Each arm of a camera drone carries two motor controllers, one on top and one below, and a pair of these covers must protect them yet let air through; with four arms, 400 covers are needed a year. Measured from the aircraft's centre along the arm and from the arm's middle, the arm is 10 mm thick and narrows from 16.0 mm wide at 100 to 12.6 mm at 164, and the controllers lie from 103 to 160, are 25 mm wide, stand on foam 1.5 mm thick that runs from 108.5 to 152, and reach 14.3 mm up and down, except for a capacitor 12 mm thick and 20 mm long that lies across at 115 and reaches 25.1 mm. Supply leads 4.2 mm thick enter at the inner end, 2.8 mm motor leads leave at the outer end, and propeller blades sweep 40 mm above and below.

I split the cover along the arm's upright middle plane. Each half then covers one side of both controllers, and the same piece turned about the arm makes the other half. One shape serves every place.

The walls are 1.5 mm thick. A plain body 37 mm high clears the boards, and only the capacitors get humps, 55 mm high over both. These stay more than 12 mm from the blades. The ends are open for the leads.

Inside, the half follows the arm's taper with 0.1 to 0.2 mm to spare. Two 3.6 mm cable ties pass through slots, lie flat on the arm and run along a recess in the cover's side. They draw both halves against the arm, so that neither can slide inward or rock, and hold them without screws. Cutting the ties opens the cover.

Rows of holes in the sides and slots in the top, bottom and humps let air through. The upright slots in the sides end blind at the arm: they save weight but cool nothing. PA12 powder printing forms these vents and the hollow humps without supports or a mould.

CAD program (build123d, mm):

```python
"""ESC housing. One half; the other is the same piece turned about the arm."""

from build123d import *

ARM_T = 10
NECK = (86, 8.5)
WRIST = (176, 6)
HOUSING_R, HOUSING_HALF, HOUSING_H, HOUSING_WALL, SEAM = (100, 164), 17, 18.5, 1.5, 0.4
HUMP_R, HUMP_HALF, HUMP_H, HUMP_BLEND = (107, 123), 13.5, 27.5, 1.5
HUMP_VENT = ((6, 21.2), (6.5, 1.8))  # middle (across the arm, height) and size
RECESS_Y, RECESS_H = 14.5, 14
SIDE_SLOTS, SIDE_HOLES, TOP_SLOTS = (130, 4.2, 10), (129, 5.2, 10), (141, 5.2, 5)  # middle, pitch, count
SIDE_HOLE_Z, TOP_SLOT_V, HUMP_SLOT_VS = 11, 7.5, (3.2, 9.2)
TIE_RS, TIE_W, TIE_T = (105.5, 155), 3.6, 1
ESC_W = 25
SIDES = (1, -1)


def row(middle, pitch, count, y=0):
    return [(middle + pitch * (k - (count - 1) / 2), y) for k in range(count)]


def arm_half(r):
    return NECK[1] + (WRIST[1] - NECK[1]) * (r - NECK[0]) / (WRIST[0] - NECK[0])


(r0, r1), (h0, h1), wall, gap = HOUSING_R, HUMP_R, HOUSING_WALL, ARM_T / 2 + 0.15
top, bottom = Plane.XY.offset(HOUSING_H - 3), Plane(origin=(0, 0, 3 - HOUSING_H), x_dir=(1, 0, 0), z_dir=(0, 0, -1))
with BuildPart() as part:
    with BuildSketch(Plane.YZ.offset(r0)):
        RectangleRounded(2 * HOUSING_HALF, 2 * HOUSING_H, 3)
    extrude(amount=r1 - r0)
    with BuildSketch():
        Polygon((r1 - 6, HOUSING_HALF + 0.5), (r1 + 0.5, HOUSING_HALF - 4.5), (r1 + 0.5, HOUSING_HALF + 0.5), align=None)
    extrude(amount=HUMP_H, both=True, mode=Mode.SUBTRACT)
    with BuildPart() as hump:
        with Locations(((h0 + h1) / 2, 0)):
            Box(h1 - h0, 2 * HUMP_HALF, 2 * HUMP_H)
        fillet(hump.edges(), 4.5)
    fillet([e for e in part.edges() if abs(abs(e.center().Z) - HOUSING_H) < 0.01 and h0 - 1 < e.center().X < h1 + 1], HUMP_BLEND)
    split(bisect_by=Plane.XZ.offset(-SEAM / 2), keep=Keep.BOTTOM)
    with BuildSketch(Plane.XZ.offset(-RECESS_Y)):
        with Locations(((r0 + r1) / 2 + 2.5, 0)):
            RectangleRounded(r1 - r0, RECESS_H, 1)
    extrude(amount=-5, mode=Mode.SUBTRACT)
    # rooms for the arm, the ESCs and their capacitors
    with BuildSketch():
        Polygon((r0, 0), (r1, 0), (r1, arm_half(r1) + 0.1), (r0, arm_half(r0) + 0.1), align=None)
    extrude(amount=gap + 1, both=True, mode=Mode.SUBTRACT)
    for half, low, end in ((HOUSING_HALF - wall, 8.5, r1 - 6), (ESC_W / 2 + 0.5, gap, r1 - 3), (10, gap, r1)):
        with BuildSketch(Plane.YZ.offset(r0)):
            with GridLocations(0, HOUSING_H - wall + low, 1, 2):
                RectangleRounded(2 * half, HOUSING_H - wall - low, 1)
        extrude(amount=end - r0, mode=Mode.SUBTRACT)
    for side in SIDES:
        with BuildPart(mode=Mode.SUBTRACT) as room:
            with Locations(((h0 + h1) / 2, 0, side * (HUMP_H - wall + 9) / 2)):
                Box(h1 - h0 - 2 * wall, 2 * (HUMP_HALF - wall), HUMP_H - wall - 9)
            fillet(room.edges(), 3)
    # round vents in the side, upright slots that end at the arm and only save weight, and slots for the ties
    with BuildSketch(Plane.XZ.offset(-2)):
        with Locations(*row(*SIDE_SLOTS)):
            SlotOverall(8.5, 2, rotation=90)
        with Locations(*row(*SIDE_HOLES, SIDE_HOLE_Z), *row(*SIDE_HOLES, -SIDE_HOLE_Z)):
            Circle(1.5)
        with Locations(*[(r, side * (ARM_T + TIE_T) / 2) for r in TIE_RS for side in SIDES]):
            Rectangle(TIE_W + 0.6, TIE_T + 0.6)
    extrude(amount=-HOUSING_HALF, mode=Mode.SUBTRACT)
    # vents above and below
    for face, side in zip((top, bottom), SIDES):
        with BuildSketch(face):
            with Locations(*row(*TOP_SLOTS, side * TOP_SLOT_V)):
                RectangleRounded(2.4, 10, 0.8)
            with Locations(*[((h0 + h1) / 2, side * v) for v in HUMP_SLOT_VS]):
                RectangleRounded(5.5, 2.6, 0.8)
        extrude(amount=HUMP_H, mode=Mode.SUBTRACT)
    # vents in the humps' outer faces
    with BuildSketch(Plane.YZ.offset(h1)):
        with Locations(*[(HUMP_VENT[0][0], side * HUMP_VENT[0][1]) for side in SIDES]):
            RectangleRounded(*HUMP_VENT[1], 0.6)
    extrude(amount=2 * wall, both=True, mode=Mode.SUBTRACT)

result = part.part
```
